Under the clear dome of a compressed-air lubricator, oil must pass an adjustable needle and fall as drops that the user can count from the front; this part is the needle's seat and the nozzle. Heights run up from the floor of a socket in the body, 8.4 mm wide and 2.2 mm deep, where a 4.8 × 1.9 mm O-ring must be squeezed to a height of 1.5 mm: the opaque boss ends at 12.7 mm, the needle's flat shoulder closes at 21.2 mm with a taper below it from 1.48 to 1.3 mm over 2 mm, and a bush, 5.6 mm inside and 7.5 mm outside, presses down at 22.2 mm. Oil rises around the part inside the dome's bore, 9.7 mm narrowing to 9.4 mm, at 5 to 60 °C; plan for 100,000 a year.

The drops fall inside this tube, so it has to be as clear as the dome: polycarbonate, moulded in a polished tool, with walls of about 1.1 mm.

The foot presses on the O-ring, which keeps oil from passing the needle by. Three fins, 0.1 mm clear of the dome's bore, centre the tube. They stand 1 mm higher than its top, so the bush presses on them and oil reaches the jet between them.

The jet is 1.5 mm at its mouth, 0.02 mm more than the needle, and narrows to 1.3 mm at the tip. The needle tapers faster, so the mouth always meters. The tool's pin is lapped until the mouth is within 0.01 mm, because that size sets the drip rate.

The nozzle hangs 1.5 mm below the roof and ends in a 2.3 mm tip, where a drop can form and fall free instead of creeping along the roof. The tip is 5.5 mm above the boss, in plain view.

The part in OpenSCAD (millimetres):

```openscad
// Drip tube. The needle's seat, with the nozzle under it. Three fins centre it in the dome, whose bush presses it
// onto the O-ring that keeps oil from passing the needle by.
// Heights here count from the axis of the body's ports, 7.8 below the socket's floor

$fn = 96;

SOCKET_Z = 10;
DOME_BORE = 9.7;
DRIP_D = 8.4;
DRIP_FOOT = 9.3;
DRIP_TOP = 29;
JET_D = 1.5;
NOZZLE_Z = 26;
BUSH_Z = 30;

FIN_Z = SOCKET_Z + 0.3;

r = DRIP_D / 2 - 0.1;
fin = DOME_BORE / 2 - 0.1;
roof = DRIP_TOP - 1.5;

module tube() {
    rotate_extrude()
        polygon([
            [r, DRIP_FOOT], [r, FIN_Z], [r - 0.3, DRIP_TOP], [JET_D / 2, DRIP_TOP], [JET_D / 2 - 0.1, NOZZLE_Z],
            [1.15, NOZZLE_Z], [1.7, roof], [2.75, roof], [2.95, DRIP_FOOT]
        ]);
}

module fin() {
    rotate([90, 0, 0])
        linear_extrude(1.2, center = true)
            polygon([[3.2, FIN_Z], [fin, FIN_Z], [fin - 0.2, BUSH_Z], [3, BUSH_Z]]);
}

union() {
    tube();
    for (angle = [0, 120, 240])
        rotate([0, 0, angle]) fin();
}
```
